A hollow-centred robot joint needs a shaft that links its motor, gear input, brake and encoder. Positions are from the front bearing's gear-side face, plus towards the brake.

- Gear input: 29 mm bore, seated at -24 mm, held by six M3 screws on a 37 mm circle that reach 6 mm past the seat.
- Rubber lip seal for 38 mm, between -5.5 and -1.5 mm.
- Ball bearings: 35 mm bore from 0 to 7 mm, and 30 mm bore from 53 to 60 mm.
- Rotor: 34.5 mm bore, 7 to 43.5 mm, bonded.
- Brake disc: 29.5 mm bore with two flats 27.5 mm apart, between 64.5 and 71.5 mm.
- Encoder ring: 27 mm bore, 3.5 mm wide, starting at 83 mm, adjustable by 1 mm each way, locked by an M2 set screw at the middle of its width.
- A 21 mm tube turns independently through the middle. It carries a second encoder ring that starts at 87 mm and is shifted together with the first; the shaft ends at least 1 mm short of 87 mm.
- The seal, the front bearing and everything behind them are fitted from the brake end.
- 3,025 rpm; 2.7 N m from the brake.
- 1,800 a year.

A rubber lip running at 3,025 rpm needs a hard, smooth track. The shaft is therefore turned from 42CrMo4, with the seal track induction hardened and the seats ground.

A 24 mm bore leaves 1.5 mm all round the inner tube. Outside, the diameters fall towards the brake: 38, 35, 34.45, 30, 29.45 and 27 mm. Each part thus slides over the smaller seats to its own. The seal needs help: the chamfer at the edge of its track takes only 0.6 mm off the diameter, where about 3 mm is usual, and would catch the lip. The edge is also the front bearing's shoulder, so the chamfer can't grow. The seal therefore goes on over a tapered fitting sleeve, 38 mm outside, that sits on the 35 mm journal and is drawn off before the front bearing is fitted. The plate that carries both must go on with its seal alone, so its designer is asked to leave the bearing out until then. The bearing journals are up to 0.01 mm over size for a light press. The rotor's seat is 0.05 mm under its bore for adhesive.

At the gear end, a 44 mm head 10 mm thick gives room for six M3 threads, 7 mm deep. A 3 mm nose centres the gear input.

Two flats 27.45 mm apart drive the brake disc and let it slide. They stay just outside the 27 mm encoder seat, which remains fully round. That seat starts at 82 mm, so the ring can move 1 mm towards the brake. The other way the set screw alone serves for only about 0.45 mm: the seat's end chamfer begins at 85.7 mm, and further out the screw's 1 mm point runs onto it. The shaft can't grow towards the second ring, so a ring set further out, which shows by standing over 0.95 mm past the shaft's end, is taken off and set again in retaining compound. At least 1.7 mm of seat is left under it, or 144 mm². At a modest 5 N/mm² the bond holds 9.7 N m, over three times the brake's torque. Such a ring has to be renewed when the brake disc comes off.

CAD program (build123d, mm):

```python
"""Large motor shaft. Z runs towards the brake; the brief's datum, the front bearing's gear-side face, is at Z = -35.5."""

import math
from functools import cache
from build123d import *

LEAD = 0.4  # lead-in chamfer
PLAY = 0.05  # taken off the seats of rotor and brake disc, and off the flats
SNUG = 0.01  # taken off the seats that centre gear input and encoder ring
TIGHT = 0.01  # upper limit of a ground bearing journal, about k5
PITCH = {2: 0.4, 2.5: 0.45, 3: 0.5, 4: 0.7, 6: 1}
SHORT_THREAD = 7
PILOT = 3  # length of a spigot
BOARD = 1.6
POST = 10  # spacer between drive board and cap
RING_STEP = 1.4
SPRING_ROOM = 1.5
SHAFT_HEAD = 10
ENCODER_RING = 3.5
ENCODER_GAP = 0.5
SETTING_ROOM = 1  # how far an encoder ring can be set each way
CARRIER_TOP = 2.5
TUBE_STOP = 1
BUS_WIRE = 1  # AWG 26, the thickest that a JST GH contact takes
HARNESS_SLEEVE = (4, 10.2, 5.6)  # length, width and height as tied


def spread(count, start=0):
    return [start + 360 * k / count for k in range(count)]


class Module:
    """Sizes of a joint module. Z runs along the shaft towards the brake."""

    def __init__(self, **sizes):
        self.__dict__.update(sizes)
        self.face = self.seat - self.offset
        self.mate_rim = self.branch - self.offset
        self.flange_back = self.face + self.flange
        self.ring_face = self.flange_back + self.spanner_gap
        self.ring_shoulder = self.ring_face + RING_STEP
        self.mouth_floor = self.gear_front + 0.5
        self.spline_face = self.gear_front - self.spline_length
        self.gear_back = self.gear_front + self.gear_length
        self.cam_front = self.spline_face + 0.5
        self.cam_back = self.cam_front + self.cam_width
        self.front_bearing_z = self.gear_back + 0.5
        self.rotor_front = self.front_bearing_z + self.front_bearing[2]
        self.core_back = self.core_front + self.core_length
        self.plate_top = self.rear_shoulder + self.rear_plate
        self.spring_z = self.plate_top - 2 - SPRING_ROOM
        self.rear_bearing_z = self.spring_z - self.rear_bearing[2]
        self.brake_top = self.plate_top + self.brake_length
        self.motor_ring_z = self.brake_top + ENCODER_GAP
        self.output_ring_z = self.motor_ring_z + ENCODER_RING + ENCODER_GAP
        self.shaft_step = self.motor_ring_z - SETTING_ROOM
        self.shaft_end = self.tube_step = self.output_ring_z - SETTING_ROOM
        self.tube_front = self.face + TUBE_STOP
        self.tube_seal_z = self.cam_back - PILOT - self.tube_seal
        self.tail_bearing_z = self.output_ring_z + ENCODER_RING + ENCODER_GAP
        self.tube_end = self.tail_bearing_z + self.tail_bearing[2]
        self.carrier_top = self.tail_bearing_z + CARRIER_TOP
        self.carrier_boss = self.tail_bearing[1] + 3.5
        self.ring_seat = self.flats - 0.5
        self.tail_d = self.rear_bearing[0] - 0.5
        self.board_z = self.plate_top + self.standoff
        self.post_top = self.board_z + BOARD + POST
        self.locator_z = self.face + (self.branch - self.seat) / 2
        self.locator_r = self.spigot / 2 - 0.8
        self.wire_bend = 3.4 * self.power_wire
        self.harness = 2 * (self.power_wire + BUS_WIRE) + 0.3
        self.snout_bore = self.harness + 0.3
        self.tie_x = -(self.carrier_boss + HARNESS_SLEEVE[0]) / 2
        self.branch_tie_x = self.wire_x - self.wire_bend - HARNESS_SLEEVE[0] / 2


LARGE = Module(
    name="Large", offset=140.5, d=116, barrel=118, blend=5, nose=-61.5, branch=70, rim=48, bead=0.8, top=82, rebate=115, cap_wall=3,
    swooshes=[[(-62, -60), (-35, -52), (-8, -41), (12, -38), (32, -45), (48, -58), (56, -67)],
              [(-62, -60), (-51, -52), (-32, -41), (-11, -38), (14, -45), (38, -58), (52, -67)]],
    post_circle=98, post_angles=spread(4, 45),
    # keyhole coupling
    seat=62, flange=9, spigot=111, spigot_play=0.08, coupling_circle=100, screw=4, coupling_screw=18, thread=9.3, twist=10, spanner_gap=5, locator=3,
    hexagon=2.8, washer=0.8, band_seat=114.2, band_bore=113, band_lip=(1, 0.5), channel=24, channel_floor=46, wire_x=49.5, pocket_depth=22,
    # size 25 hat-type strain wave gear
    gear=25, ratio=121, gear_d=110, gear_front=-58, gear_length=22, gear_circle=102, gear_angles=spread(12, 15), gear_screw=35,
    spline_d=85, spline_length=12, spline_circle=77, spline_angles=spread(16, 11.25), spline_screw=25, spline_spigot=67, roller_circle=90,
    cam_d=61, cam_width=10, cam_bore=29, cam_circle=37, cam_angles=spread(6), cam_screw=16, mouth=112, front_shoulder=-32, o_ring=90,
    # motor, shaft, brake and encoders
    stator_d=85, air_gap_d=53, core_front=-18, core_length=26, winding=7, rear_bore=82, chamber=108, rear_shoulder=23, rear_plate=5,
    plate_angles=spread(4, 25), front_bearing=(35, 47, 7), rear_bearing=(30, 42, 7), seal=(38, 48), shaft_head=44, shaft_bore=24, flats=27.5,
    brake_d=72, brake_length=19, brake_circle=65, brake_screw=35, output_ring=40, motor_ring=52, tail_bearing=(20, 27, 4),
    tube=(21, 18.1), tube_stock=21.3, tube_seal=4, disc_d=42, disc_circle=33, disc_screw=3,
    # drive board and wires
    standoff=35, board_d=107, board_hole=16, notch_x=43, port_angle=90, port_x=-38, branch_port_x=30, power_wire=2.6, phase_wire=2.2,
    lead_r=45, motor_r=43.3, motor_exit=270, motor_angle=180, motor_pitch=5, brake_exit=290, brake_angle=205, encoder_angle=152, release_angle=332,
    rated=140, peak=207, speed=150,
)


def polar(r, angle):
    return r * math.cos(math.radians(angle)), r * math.sin(math.radians(angle))


def circle_of(d, angles, z=0, down=False):
    """Places on a pitch circle at height z, facing up or down."""
    return [Location((*polar(d / 2, a), z), (180 * down, 0, 0)) for a in angles]


def steps(*rows):
    """Outline (r, z) through rows of (diameter, z) or (diameter, z, chamfer)."""
    corners = [Vector(row[0] / 2, row[1]) for row in rows]
    points = []
    for k, (row, corner) in enumerate(zip(rows, corners)):
        neighbours = corners[k - 1], corners[(k + 1) % len(rows)]
        points += [corner + (n - corner).normalized() * row[2] for n in neighbours] if len(row) > 2 else [corner]
    return [(p.X, p.Y) for p in points]


def section(outline):
    """Half section to revolve about Z."""
    with BuildSketch(Plane.XZ) as sketch:
        with BuildLine():
            Polyline(*outline, close=True)
        make_face()
    return sketch.sketch


def pilot_depth(d, thread):
    return thread + 1.6 * PITCH[d]


@cache
def tapped_hole(d, thread):
    """A blind thread going down from the origin, with the tap drill's run-out and point."""
    core, depth = d - PITCH[d], pilot_depth(d, thread)
    with BuildPart() as hole:
        revolve(section(steps((0, 0), (d, 0), (d, -thread), (core, -thread), (core, -depth), (0, -depth - 0.18 * core))), Axis.Z)
    return hole.part


def shaft_seats(m):
    """Ground diameters, each from and to: nose in the cam, seal land, front and rear journal, seat of the encoder ring."""
    return [(m.cam_bore - SNUG, m.cam_back - PILOT, m.cam_back), (m.seal[0], m.cam_back + SHAFT_HEAD, m.front_bearing_z),
            (m.front_bearing[0] + TIGHT, m.front_bearing_z, m.rotor_front), (m.rear_bearing[0] + TIGHT, m.rear_bearing_z, m.spring_z + 1),
            (m.ring_seat - SNUG, m.shaft_step, m.shaft_end)]


def motor_shaft_outline(m, stock=0):
    """The rotor sits between the journals, the brake disc on the tail"""
    tip, head, rotor, tail = m.cam_back - PILOT, m.cam_back + SHAFT_HEAD, m.front_bearing[0] - 0.5 - PLAY, m.tail_d - PLAY
    nose, land, front, rear, seat = [d + stock for d, *_ in shaft_seats(m)]
    return steps((m.shaft_bore, tip), (nose, tip, 0.3 + stock / 2), (nose, m.cam_back), (m.shaft_head, m.cam_back), (m.shaft_head, head, LEAD),
                 (land, head), (land, m.front_bearing_z, 0.3 + stock / 2), (front, m.front_bearing_z), (front, m.rotor_front - 0.5 - stock), (rotor, m.rotor_front),
                 (rotor, m.rear_bearing_z, 0.3), (rear, m.rear_bearing_z), (rear, m.spring_z - stock), (tail, m.spring_z + 0.5),
                 (tail, m.shaft_step, 0.3), (seat, m.shaft_step), (seat, m.shaft_end, 0.3 + stock / 2), (m.shaft_bore, m.shaft_end))


m = LARGE

with BuildPart() as shaft:
    revolve(section(motor_shaft_outline(m)), Axis.Z)
    with BuildSketch(Plane.XY.offset(m.plate_top)):  # two flats drive the brake disc
        with PolarLocations((m.flats - PLAY) / 2 + 2, 2):
            Rectangle(4, m.tail_d)
    extrude(amount=m.shaft_end, mode=Mode.SUBTRACT)
    with Locations(*circle_of(m.cam_circle, m.cam_angles, m.cam_back, down=True)):
        add(tapped_hole(3, SHORT_THREAD), mode=Mode.SUBTRACT)

result = shaft.part
```
